- Transmits a quarter turn from a handle or door rod to a trip cam, a detent and a switch.
- Datum: the cam's middle; + is away from the door. Hubs have 12 mm bores and 4 mm cross pins at 45°.
- Handle at −83 mm, 14 mm thick. Cam at 0, 14 mm thick. Switch lever at +108.5 mm, which also meets the end stop.
- Bearings, 12 mm bore: 6 mm wide at ±10.2 mm, and a block from +114 to +156 mm.
- The door rod has a 6 mm hexagon tip and needs 10 mm of engagement in front of the handle.
- At +59 mm a hub of 12 mm radius swings below; its axis is 17 mm under this one.
- Loads: 18 N m by hand, with 150 N across the shaft at the handle; 3,300 N across it at the cam.
- Yearly quantity: 1,200.

In a hand trip the worst section is the cam's pin hole. The bearings beside the cam limit its bending to 3,300 × (20.4/4 − 14/8) = 11 N m, and the overhung handle adds about 5 N m. The hole leaves a bending section of about 72 mm³, so that is 222 MPa; 18 N m of torsion adds 75 MPa. Bright drawn C45, with a yield of about 500 MPa, carries both.

The bar is turned and ground to 11.95 mm and is 256 mm long. From +42 to +70 mm it is necked to 9 mm. At full size it would cut 1 mm into the hub below; the neck clears it by 0.5 mm. If the operator leans on the end stop, the neck takes the full 18 N m at 126 MPa.

The front end stands 10 mm proud of the handle and has a broached hexagon socket, 6.1 mm across flats and 10 mm deep. The socket ends before the handle's pin hole.

The part in CadQuery (millimetres):

```python
"""Interlock shaft. The hexagon socket in its front end takes the operating rod of the cubicle's door; its neck passes the trip lever's hub. y = 0 lies 4 mm behind the cam's middle, away from the door."""

import math

import cadquery as cq

SHAFT_PLAY = 0.05
SHAFT_CHAMFER = 1
LOCK_D = 12
LOCK_PIN = 4
LOCK_PIN_TURN = 45
LOCK_FRONT, LOCK_KEY, LOCK_KEY_DEPTH, LOCK_NECK, LOCK_NECK_Y = -104, 6, 10, 9, (38, 66)
CAM_Y = -4
BLOCK_Y = 110
BLOCK_L = 42
TUMBLER_T = 10
TUMBLER_Y = BLOCK_Y - 0.5 - TUMBLER_T / 2
HANDLE_Y = -94
HANDLE_T = 14
LOCK_BACK = BLOCK_Y + BLOCK_L

LOCK_PINS = (CAM_Y, TUMBLER_Y, HANDLE_Y + HANDLE_T / 2)
PIN_ANGLE = math.radians(LOCK_PIN_TURN)
ACROSS_LOCK = cq.Plane(
    origin=(0, 0, 0), xDir=(0, 1, 0), normal=(math.sin(PIN_ANGLE), 0, math.cos(PIN_ANGLE))
)

front = cq.Workplane("XZ", origin=(0, LOCK_FRONT, 0))

shaft = (
    front.circle((LOCK_D - SHAFT_PLAY) / 2)
    .extrude(LOCK_FRONT - LOCK_BACK)
    .faces("<Y or >Y")
    .edges()
    .chamfer(SHAFT_CHAMFER)
)

neck = (
    cq.Workplane("XY")
    .moveTo(LOCK_NECK / 2, LOCK_NECK_Y[0])
    .rect(LOCK_D - LOCK_NECK / 2, LOCK_NECK_Y[1] - LOCK_NECK_Y[0], centered=False)
    .revolve(360, (0, 0, 0), (0, 1, 0))
)

bore = front.circle((LOCK_KEY + 0.1) / 2).extrude(-LOCK_KEY_DEPTH - 2)
socket = front.polygon(6, (LOCK_KEY + 0.1) / math.cos(math.pi / 6)).extrude(-LOCK_KEY_DEPTH)

pins = (
    cq.Workplane(ACROSS_LOCK)
    .pushPoints([(y, 0) for y in LOCK_PINS])
    .circle(LOCK_PIN / 2)
    .extrude(LOCK_D, both=True)
)

result = shaft.cut(neck).cut(bore).cut(socket).cut(pins)
```
